A laser cutting head's housing carries all other units, bears 50 N sideways in glass dust, and 300 are needed a year. From the beam axis at the underside (x right, y rear, z up, mm), it holds two 27x4 bearings from z 8 and 44 under a wave spring 1.5 high, an M28x1 ring seated at z 3.8, a belt 6 wide from z 13.7, its motor plate, 40.3x30.8 from x -67.5, with the motor's axis at x -45.5, y 2, seated at z 21.5, and a sensor board 38.8x10.2 from x -23.5 at z 28.5 behind, held by two M2 at x ±12.5. The neck below has a 29 spigot and four M4 on a 30 square; the top plate at z 78.5 four M3 on a 34 square; the cassette enters at y -21 and sweeps 23 wide from z 60.6 to 75.2, tapering from y 8 to 16 wide at y 19, with its centring gear 28.4 wide from z 63 to 72.5 as far as y 8 and its screws' bushes 29.8 wide from z 66.8 to 71.2 as far as y -14.4; the machine at y 21 has four M4 on 34x20 about z 55. The lid at z 55 has four M2.5 on 49.5x31 about x -49, y 2.25, and the motor plate four M2.5 on 23x26 about the motor's axis, with an M3 through the left wall at y 2, z 26.3 to tighten the belt. An M3 at x 0, z 56.5 holds the cassette. Two 3 mm pins at x ±17.8, y 0 locate the top plate, two at x ±17, z 58.5 the cassette, and two 4 mm pins at x ±17, z 55 locate the housing on the machine.

Everything hangs on the beam axis, so one block carries it all. At 300 a year it is milled from 6061 and anodised; a casting would still need every bore cut.

Both bearings share one 27 mm bore, so they line up without adjustment. Between them the bore widens to 30.2 mm, where the belt lies open while the rotor passes through. That leaves 1.4 mm of front wall.

The cassette's slot is closed all round, so a single O-ring seals it. It is 30.2 mm wide in front, but the machine's upper M4 threads at x ±17 would be touched at that width. Behind y 11.2 it narrows to 28 mm and leaves 1 mm beside each thread.

The motor bay opens upward with 8.5 mm corners, which a stout cutter can reach 33.5 mm deep. The belt's way, the board's seat and the sensor window all open to the rear, under one recessed cover.

The model, in build123d:

```python
"""Housing."""

import math
from build123d import *

PITCH = {1.6: 0.35, 2: 0.4, 2.5: 0.45, 3: 0.5, 4: 0.7, 5: 0.8}
CLEARANCE = {1.6: 1.8, 2: 2.4, 2.5: 2.9, 3: 3.4, 4: 4.4}
DRILL_POINT = 140
LEAD_IN = 0.3
CORD, SEAL_GAP = 1, 0.8  # O-rings are squeezed by a fifth
SEAL_GROOVE_W, SEAL_LAND = 1.3, 1.45  # a face groove, and its middle from the opening that it rings
PIN_L = 4
DOWEL_D, DOWEL_L, DOWEL_TIGHT = 3, 8, 2.98
MODULE = 42
BODY_W, BODY_D, BODY_H = 98, 37.5, 55
TOWER_H, LEDGE_H = 78.5, 51
PAD_W, PAD_H, PAD_R = 39, 16.5, 1.5
LABEL_W, LABEL_DEPTH = 17, 0.4
SIDE = MODULE / 2
LEFT, FRONT = SIDE - BODY_W, SIDE - BODY_D
SPIGOT_D, NECK_SEAL_D = 29, 31.6
RING_SEAT_H = 3.8
RING_THREAD = 28
RING_TAP_H = 9
RING_CORE_D, RING_CORE_H = 27.15, 9.2  # the largest core of 6H, so that the bearings pass clear of the crests
BELT_ROOM_D, BELT_ROOM_H0, BELT_ROOM_H1 = 30.2, 12.6, 21.7  # the belt lies open in it while the rotor passes through, and then runs clear of its floor
SHOULDER_D, SHOULDER_H = 24.6, 49.5  # carries the wave spring, and runs close round the rotor's head as a gap seal
CASSETTE_H = 60  # the cassette's heights count from here
SLOT_W, SLOT_H0, SLOT_H1, SLOT_R, SLOT_LAND = 30.2, 60.4, 75.5, 4.2, 1.25  # takes the cassette
SLOT_STEP, SLOT_BACK_W, SLOT_BACK = 11.2, 28, 19.2  # narrower between the machine face's threads
MOTOR_X, MOTOR_Y = -45.5, 2  # 45.5 between centres for a belt of 152
BAY_X0, BAY_X1, BAY_W, BAY_H, BAY_R = -71, -25.5, 31.2, 21.5, 8.5  # motor bay
WELL_X0, WELL_W, SUMP_D, SUMP_H = -56.5, 21.8, 17, 7  # the belt lies on the well's floor until the motor's pulley drops into it
TUNNEL_X0, TUNNEL_X1, TUNNEL_FLOOR, TUNNEL_R = -31.5, -4, -13, 4.2  # belt way
HATCH_W, HATCH_H0, HATCH_H1 = 16, 11.5, 22  # its wider end, where the belt goes in
FORK_X0, FORK_X1, FORK_WINDOW_W, WINDOW_FLOOR, WINDOW_R = -9, 7, 8.4, 9, 2.2  # window of the light barrier
WIRE_X0, WIRE_X1, WIRE_H0, WIRE_H1 = -30.5, -22, 25, 34  # window of the board's lead
REAR_X0, REAR_X1, REAR_H0, REAR_H1, REAR_R, REAR_T = -35, 19, 4.3, 41, 3, 1.5  # rear cover
REAR_SEAT, REAR_ROOM, BOARD_ROOM = SIDE - REAR_T - 0.1, 0.3, 0.4
REAR_SCREWS = [(x, h) for x in (-21.5, 10.5) for h in (REAR_H0 + 3, REAR_H1 - 3)]
TOP_SEAL = 27
MOUNT_PITCH, MOUNT_RISE, MOUNT_H, MOUNT_DOWEL = 34, 20, 55, 4  # machine face: 4 x M4 and 2 x 4 H7
MOUNT_SCREWS = [(i * MOUNT_PITCH / 2, MOUNT_H + j * MOUNT_RISE / 2) for i in (-1, 1) for j in (-1, 1)]
MOUNT_DOWELS = [(i * MOUNT_PITCH / 2, MOUNT_H) for i in (-1, 1)]
MOUNT_DEPTH = 7
TOP_PITCH = 34
TOP_DOWEL_X = 17.8
LID_W = BODY_W - MODULE
LID_X, LID_Y = LEFT + LID_W / 2, FRONT + BODY_D / 2
LID_PITCH_X, LID_PITCH_Y = 49.5, 31
LOCK_H = -3.5
CASSETTE_DOWELS = [(-17, -1.5), (17, -1.5)]  # they locate it, and stop it if it is upside down
PIN_OUT = 1.6
BEARING_D = 27
FORK_H = 28.5
MOTOR_PITCH_X = 23
MOTOR_PITCH_Y = 26
LUG_SCREW_H = 4.8
TENSION_CBORE = 6
TENSION_CBORE_DEPTH = 3.5
BOARD_X0 = -23.5
BOARD_X1 = 15.3
BOARD_W = 10.2
BOARD_R = 2
BOARD_Y = 15.3  # its underside, which carries the light barrier
BOARD_SCREWS = [(-12.5, 0), (12.5, 0)]
NECK_W = 39
NECK_PITCH = 30
TAP_DEPTH = {"neck": 6, "top": 5.8, "lid": 6.3, "block": 4.2, "motor": 5.8, "rear": 5.2, "board": 4.8, "collar": 5.3, "cassette": 5.8, "face": 4.8, "tray": 4.8, "flange": 3.5}
DOWEL_DEPTH = {"mount": 6, "top": DOWEL_L / 2 + 0.5, "cassette": DOWEL_L / 2 + 0.5, "cross": PIN_L - PIN_OUT + 0.3}
UP = (Align.CENTER, Align.CENTER, Align.MIN)


def grid(dx, dy, x=0, y=0):
    return [(x + i * dx / 2, y + j * dy / 2) for i in (-1, 1) for j in (-1, 1)]


def circle(r, count, start=0):
    return [(r * math.cos(math.radians(start + k * 360 / count)), r * math.sin(math.radians(start + k * 360 / count))) for k in range(count)]


def upward(z):
    return Plane.XY.offset(z)


def spots(points, level, normal):
    """Planes on a face that looks along normal; points are (x, y) on a level face, (x, z) or (y, z) on an upright one."""
    axis = [abs(n) for n in normal].index(1)
    return [Plane((*p[:axis], level, *p[axis:]), z_dir=normal) for p in points]


def turned(profile):
    """A solid of revolution about z from (radius, z) corners."""
    with BuildPart() as solid:
        with BuildSketch(Plane.XZ):
            Polygon(*counterclockwise(profile), align=None)
        revolve(axis=Axis.Z)
    return solid.part


def counterclockwise(points):
    area = sum(a[0] * b[1] - a[1] * b[0] for a, b in zip(points, [*points[1:], points[0]]))
    return list(points) if area > 0 else list(points)[::-1]


def section(profile):
    """The half section of a turned piece."""
    with BuildSketch(Plane.XZ) as half:
        Polygon(*counterclockwise(profile), align=None)
    return half.sketch


def point_length(d):
    return d / 2 / math.tan(math.radians(DRILL_POINT / 2))


def core_depth(d, depth):
    """How deep the tap drill goes at its full diameter."""
    return depth + 2 * PITCH[d]


def tapped(d, depth):
    """A blind tapped hole with its core hole and the drill's point."""
    core, bottom = (d - PITCH[d]) / 2, -core_depth(d, depth)
    return turned([(0, 0), (d / 2, 0), (d / 2, -depth), (core, -depth), (core, bottom), (0, bottom - point_length(2 * core))])


def reamed(d, depth):
    """A blind H7 hole with its pilot hole."""
    pilot, bottom = (d - 0.2) / 2, -depth - 0.6
    return turned([(0, 0), (d / 2, 0), (d / 2, -depth), (pilot, -depth), (pilot, bottom), (0, bottom - point_length(2 * pilot))])


def bore(d, depth, lead_in=0):
    mouth = [(d / 2 + lead_in, 0), (d / 2, -lead_in)] if lead_in else [(d / 2, 0)]
    return turned([(0, 0), *mouth, (d / 2, -depth), (0, -depth)])


def holes(shape, points, level, normal):
    """Takes that hole out of the piece being built, at each point of a face."""
    with Locations(*spots(points, level, normal)):
        add(shape, mode=Mode.SUBTRACT)


def panel(x0, x1, y0, y1, r=0):
    """A rectangle between its sides, with round corners."""
    with BuildSketch() as outline:
        with Locations(((x0 + x1) / 2, (y0 + y1) / 2)):
            RectangleRounded(x1 - x0, y1 - y0, r) if r else Rectangle(x1 - x0, y1 - y0)
    return outline.sketch


def round_line(inside):
    """The middle line of a round O-ring."""
    with BuildSketch() as line:
        Circle((inside + CORD) / 2)
    return line.sketch


def seal_groove(line):
    """An O-ring's groove about its middle line."""
    with BuildSketch() as groove:
        offset(line, SEAL_GROOVE_W / 2)
        add(offset(line, -SEAL_GROOVE_W / 2, mode=Mode.PRIVATE), mode=Mode.SUBTRACT)
    return groove.sketch


X_MINUS = (-1, 0, 0)
Y_PLUS = (0, 1, 0)
Y_MINUS = (0, -1, 0)
Z_PLUS = (0, 0, 1)
Z_MINUS = (0, 0, -1)
NECK_SCREWS = grid(NECK_PITCH, NECK_PITCH)
TOP_SCREWS = grid(TOP_PITCH, TOP_PITCH)
TOP_DOWELS = circle(TOP_DOWEL_X, 2)
LID_SCREWS = grid(LID_PITCH_X, LID_PITCH_Y, LID_X, LID_Y)
MOTOR_PLATE_SCREWS = grid(MOTOR_PITCH_X, MOTOR_PITCH_Y, MOTOR_X, MOTOR_Y)
TOWER_DOWELS = [(x, CASSETTE_H + h) for x, h in CASSETTE_DOWELS]
TOWER_SCREW = [(0, CASSETTE_H + LOCK_H)]
TENSION_SCREW = [(MOTOR_Y, BAY_H + LUG_SCREW_H)]
BOARD_SEATS = [(x, FORK_H) for x, _ in BOARD_SCREWS]


def pad_outline():
    """The pad that carries the neck's front screws, seen from below."""
    with BuildSketch() as outline:
        add(panel(-PAD_W / 2, PAD_W / 2, -NECK_W / 2, 0))
        fillet(outline.vertices().group_by(Axis.Y)[0], PAD_R)
    return outline.sketch


def slot_outline(width=SLOT_W, room=0):
    """The cassette's slot, in x and z."""
    return panel(-width / 2 - room, width / 2 + room, SLOT_H0 - room, SLOT_H1 + room, SLOT_R + room)


def bay_outline(room=0):
    return panel(BAY_X0 - room, BAY_X1 + room, MOTOR_Y - BAY_W / 2 - room, MOTOR_Y + BAY_W / 2 + room, BAY_R + room)


def well_outline():
    return panel(WELL_X0, BAY_X1, MOTOR_Y - WELL_W / 2, MOTOR_Y + WELL_W / 2, BAY_R)


def tunnel_outline():
    """The belt's way, in x and z."""
    with BuildSketch() as outline:
        add(panel(TUNNEL_X0, TUNNEL_X0 + HATCH_W, HATCH_H0, HATCH_H1, TUNNEL_R))
        add(panel(TUNNEL_X0 + TUNNEL_R, TUNNEL_X1, BELT_ROOM_H0, BELT_ROOM_H1, TUNNEL_R))
    return outline.sketch


def windows():
    """Of the light barrier and of the board's lead, in x and z."""
    with BuildSketch() as outline:
        add(panel(FORK_X0, FORK_X1, FORK_H - FORK_WINDOW_W / 2, FORK_H + FORK_WINDOW_W / 2, WINDOW_R))
        add(panel(WIRE_X0, WIRE_X1, WIRE_H0, WIRE_H1, WINDOW_R))
    return outline.sketch


def board_outline(room=0, middle=0):
    return panel(BOARD_X0 - room, BOARD_X1 + room, middle - BOARD_W / 2 - room, middle + BOARD_W / 2 + room, BOARD_R + room)


def rear_outline(room=0):
    return panel(REAR_X0 - room, REAR_X1 + room, REAR_H0 - room, REAR_H1 + room, REAR_R + room)


def rear_seal_line():
    """Round all the openings of the rear."""
    return panel(TUNNEL_X0 - SEAL_LAND, BOARD_X1 + BOARD_ROOM + SEAL_LAND, HATCH_H0 - SEAL_LAND, WIRE_H1 + SEAL_LAND, BOARD_R + BOARD_ROOM + SEAL_LAND)


def cassette_seal_line():
    return slot_outline(room=SLOT_LAND)


def beam_bore_profile():
    """From below: the neck's seal and spigot, the ring's thread, one seat for both bearings with the belt's room in it, and the gap seal."""
    seal, spigot, thread, core, seat, room, gap = (d / 2 for d in (NECK_SEAL_D, SPIGOT_D, RING_THREAD, RING_CORE_D, BEARING_D, BELT_ROOM_D, SHOULDER_D))
    return [(0, 0), (seal, 0), (seal, SEAL_GAP), (spigot, SEAL_GAP), (spigot, RING_SEAT_H), (thread, RING_SEAT_H), (thread, RING_TAP_H),
            (core, RING_TAP_H), (core, RING_CORE_H), (seat, RING_CORE_H + core - seat), (seat, BELT_ROOM_H0), (room, BELT_ROOM_H0), (room, BELT_ROOM_H1),
            (seat + LEAD_IN, BELT_ROOM_H1), (seat, BELT_ROOM_H1 + LEAD_IN), (seat, SHOULDER_H), (gap, SHOULDER_H), (gap, TOWER_H), (0, TOWER_H)]


with BuildPart() as housing:
    extrude(panel(LEFT, SIDE, FRONT, SIDE), amount=BODY_H)
    extrude(upward(LEDGE_H) * panel(-SIDE, SIDE, -SIDE, SIDE), amount=TOWER_H - LEDGE_H)
    extrude(pad_outline(), amount=PAD_H)
    with Locations((0, -NECK_W / 2, 0)):  # recess for the maker's label
        Box(LABEL_W, 2 * LABEL_DEPTH, PAD_H, align=UP, mode=Mode.SUBTRACT)
    revolve(section(beam_bore_profile()), Axis.Z, mode=Mode.SUBTRACT)
    extrude(upward(TOWER_H) * seal_groove(round_line(TOP_SEAL)), amount=-SEAL_GAP, mode=Mode.SUBTRACT)
    # Cassette slot, closed all round so that one O-ring seals it
    for outline, floor in ((slot_outline(), SLOT_STEP), (slot_outline(SLOT_BACK_W), SLOT_BACK), (seal_groove(cassette_seal_line()), SEAL_GAP - SIDE)):
        extrude(Plane.XZ.offset(SIDE) * outline, amount=-SIDE - floor, mode=Mode.SUBTRACT)
    # Motor bay, the belt's well and the room of the pulley's hub
    extrude(upward(BAY_H) * bay_outline(), amount=BODY_H - BAY_H, mode=Mode.SUBTRACT)
    extrude(upward(BELT_ROOM_H0) * well_outline(), amount=BAY_H - BELT_ROOM_H0, mode=Mode.SUBTRACT)
    holes(bore(SUMP_D, BELT_ROOM_H0 - SUMP_H), [(MOTOR_X, MOTOR_Y)], BELT_ROOM_H0, Z_PLUS)
    # Openings from the rear
    for outline, floor in ((rear_outline(REAR_ROOM), REAR_SEAT), (seal_groove(rear_seal_line()), REAR_SEAT - SEAL_GAP),
                           (board_outline(BOARD_ROOM, FORK_H), BOARD_Y), (windows(), WINDOW_FLOOR), (tunnel_outline(), TUNNEL_FLOOR)):
        extrude(Plane.XZ.offset(-SIDE) * outline, amount=SIDE - floor, mode=Mode.SUBTRACT)
    holes(tapped(4, TAP_DEPTH["neck"]), NECK_SCREWS, 0, Z_MINUS)
    holes(tapped(3, TAP_DEPTH["top"]), TOP_SCREWS, TOWER_H, Z_PLUS)
    holes(reamed(DOWEL_D, DOWEL_DEPTH["top"]), TOP_DOWELS, TOWER_H, Z_PLUS)
    holes(tapped(2.5, TAP_DEPTH["lid"]), LID_SCREWS, BODY_H, Z_PLUS)
    holes(tapped(2.5, TAP_DEPTH["motor"]), MOTOR_PLATE_SCREWS, BAY_H, Z_PLUS)
    holes(tapped(2, TAP_DEPTH["rear"]), REAR_SCREWS, REAR_SEAT, Y_PLUS)
    holes(tapped(2, TAP_DEPTH["board"]), BOARD_SEATS, BOARD_Y, Y_PLUS)
    holes(tapped(4, MOUNT_DEPTH), MOUNT_SCREWS, SIDE, Y_PLUS)
    holes(reamed(MOUNT_DOWEL, DOWEL_DEPTH["mount"]), MOUNT_DOWELS, SIDE, Y_PLUS)
    holes(tapped(3, TAP_DEPTH["cassette"]), TOWER_SCREW, -SIDE, Y_MINUS)
    holes(reamed(DOWEL_TIGHT, DOWEL_DEPTH["cassette"]), TOWER_DOWELS, -SIDE, Y_MINUS)
    holes(bore(CLEARANCE[3], BAY_X0 - LEFT + 1), TENSION_SCREW, LEFT, X_MINUS)
    holes(bore(TENSION_CBORE, TENSION_CBORE_DEPTH), TENSION_SCREW, LEFT, X_MINUS)

result = housing.part
```
